The stabilised camera of a small drone sits in a two-part housing; this is the rear half. The datum is where its pitch and roll axes cross, with y aft, and the halves meet at y = 0. The camera module, 14 x 11.6 mm, has its back on that plane and gives off 0.8 W.

On the pitch axis, a motor hub of 4.2 mm reaches in to x 8.0 on the left and its flange faces x 9.5; on the right a 4 mm pin reaches in to x -7.3. Both halves close round them. The front half has M1.6 threads at (x, z) (5.2, 7.7) and (-5.2, -7.7). The surrounding yoke's arms stand at x ±9.9 and its bar at y 13.7, and the housing must clear them from 35° up to 125° down. It flies outdoors at up to 40 °C. The camera motors are small, so keep it light. 100,000 a year.

The sensor's heat decides the material. With the module's back on the parting plane, this half is its way out, so it is die-cast A380, with the screw holes drilled, the seats for hub and pin milled and the outside painted.

Since it turns about the pitch axis, a barrel lying across uses the room best: 11.1 mm in radius, 9.5 in half length, with walls of about 1.1 mm. Two inner ribs, 1.1 mm thick and 8 wide, run from the sensor's back to the wall. Over 10 mm of length and 17.6 mm² they pass 0.8 W with a drop of about 5 K. Three outer ribs at the lower rear add cooling area. They reach 12.0 mm from the axis, 1.7 short of the yoke's bar.

Each end has half of a seat, so the halves close round hub and pin, with about 0.03 mm all round for adhesive. Die casting holds such a seat only to about ±0.05 mm, so the seats are cast tight and milled to size. The two screws go in from behind, deep in the barrel, with 1.3 mm of metal under their heads; that suits short screws. Each screw's tower runs on at its full 5.7 mm width into the end wall. A plain round tower would stand 0.35 mm off that wall, and the slit between them would close to nothing about 4 mm down; the die would need a blade of steel there that soon breaks. Filling both slits adds about 0.1 g.

CAD program (CadQuery, mm):

```python
"""Camera back."""

import math
import cadquery as cq

CAST_DRAFT = 3.0
CLEAR = 1.8
HEAD_ROOM = 3.4
TOWER = 5.4
CAMERA_R = 11.1
CAMERA_HALF = 9.5
CAMERA_WALL = 1.1
CAMERA_SCREWS = [(5.2, 7.7), (-5.2, -7.7)]
CAMERA_SEAT = 1.3
CAMERA_FINS = [-0.8, 2.2, 5.2]
HUB_SEAT = 7.3
HUB = 4.2
IDLER = (4, 7, 2.5)  # MR74ZZ


def pad(x0, x1, z0, z1, y0, y1, draft):
    """A rectangular pad from y0 to y1; it narrows toward y1 by the draft."""
    inset = (y1 - y0) * math.tan(math.radians(draft))
    return (
        cq.Workplane("XZ", origin=((x0 + x1) / 2, y0, (z0 + z1) / 2))
        .rect(x1 - x0, z1 - z0)
        .workplane(offset=y0 - y1)
        .rect(x1 - x0 - 2 * inset, z1 - z0 - 2 * inset)
        .loft(ruled=True)
    )


def barrel(depth, draft):
    r, half = CAMERA_R - depth, CAMERA_HALF - depth
    edge = 1.5 - 0.5 * depth
    profile = (
        cq.Sketch()
        .polygon([
            (-half - 1, 0),
            (-half - 1, r - edge - 1),
            (-half + edge, r),
            (half - edge, r),
            (half + 1, r - edge - 1),
            (half + 1, 0),
            (-half - 1, 0),
        ])
        .vertices(">Y")
        .fillet(2.0 - depth)
    )
    solid = cq.Workplane("XZ").placeSketch(profile).revolve(360, (0, 0, 0), (1, 0, 0))
    lean = 12 * math.tan(math.radians(draft))
    ends = (
        cq.Workplane("XY")
        .polyline([
            (half - lean, -12),
            (half, 0),
            (half - lean, 12),
            (lean - half, 12),
            (-half, 0),
            (lean - half, -12),
        ])
        .close()
        .extrude(12, both=True)
    )
    return solid.intersect(ends)


def screw_tower(x, z):
    """A screw's tower, round toward the middle; it runs on into the end wall, so that the die needs no thin blade between them."""
    r, end = TOWER / 2 + 0.15, math.copysign(CAMERA_HALF + 1, x)
    near = x - math.copysign(r, x)

    def section(grow):
        return (
            cq.Sketch()
            .rect(abs(end - near) + 2 * grow, 2 * (r + grow))
            .vertices("<X" if x > 0 else ">X")
            .fillet(r - 0.05 + grow)
        )

    top = section(10 * math.tan(math.radians(2)))
    return (
        cq.Workplane("XZ", origin=((near + end) / 2, 0, z))
        .placeSketch(section(0), top.moved(cq.Location(cq.Vector(0, 0, -10))))
        .loft(ruled=True)
    )


core = barrel(0.5, 2)

# the shell, with a lug inside each end wall
lug = pad(HUB_SEAT, 10, -3.2, 3.2, 0, 12, -2).intersect(core)
back = (
    barrel(0, 1.5)
    .cut(barrel(CAMERA_WALL, CAST_DRAFT))
    .union(lug)
    .union(lug.mirror("YZ"))
    .intersect(cq.Workplane("XY").box(40, 20, 40, centered=(True, False, True)))
)

# the pitch motor's hub on the left, the idler pin on the right
seat = HUB_SEAT - 0.2
back = back.cut(
    cq.Workplane("YZ", origin=(seat, 0, 0)).circle((HUB + 0.06) / 2).extrude(11 - seat)
).cut(
    cq.Workplane("YZ", origin=(-11, 0, 0)).circle((IDLER[0] + 0.06) / 2).extrude(11 - seat)
)

for at in CAMERA_SCREWS:
    back = back.union(screw_tower(*at).intersect(core))

for x in (-2.2, 2.2):  # the sensor's heat goes into these ribs
    back = back.union(pad(x - 0.55, x + 0.55, -4, 4, 0, 11, -2).intersect(core))

fin_round = cq.Workplane("YZ").circle(CAMERA_R + 0.9).extrude(9, both=True)
for x in CAMERA_FINS:
    fin = pad(x - 0.8, x + 0.8, -9.8, -1, 3, 12, 2).intersect(fin_round).cut(core)
    back = back.union(fin)

# screw heads and clearance holes
head_r, head_depth = (HEAD_ROOM + 0.1) / 2, 12 - CAMERA_SEAT
for x, z in CAMERA_SCREWS:
    head = cq.Solid.makeCone(
        head_r,
        head_r + head_depth * math.tan(math.radians(CAST_DRAFT)),
        head_depth,
        cq.Vector(x, CAMERA_SEAT, z),
        cq.Vector(0, 1, 0),
    )
    back = back.cut(cq.Workplane(obj=head))
back = back.cut(
    cq.Workplane("XZ", origin=(0, -1, 0)).pushPoints(CAMERA_SCREWS).circle(CLEAR / 2).extrude(-4)
)

result = back
```
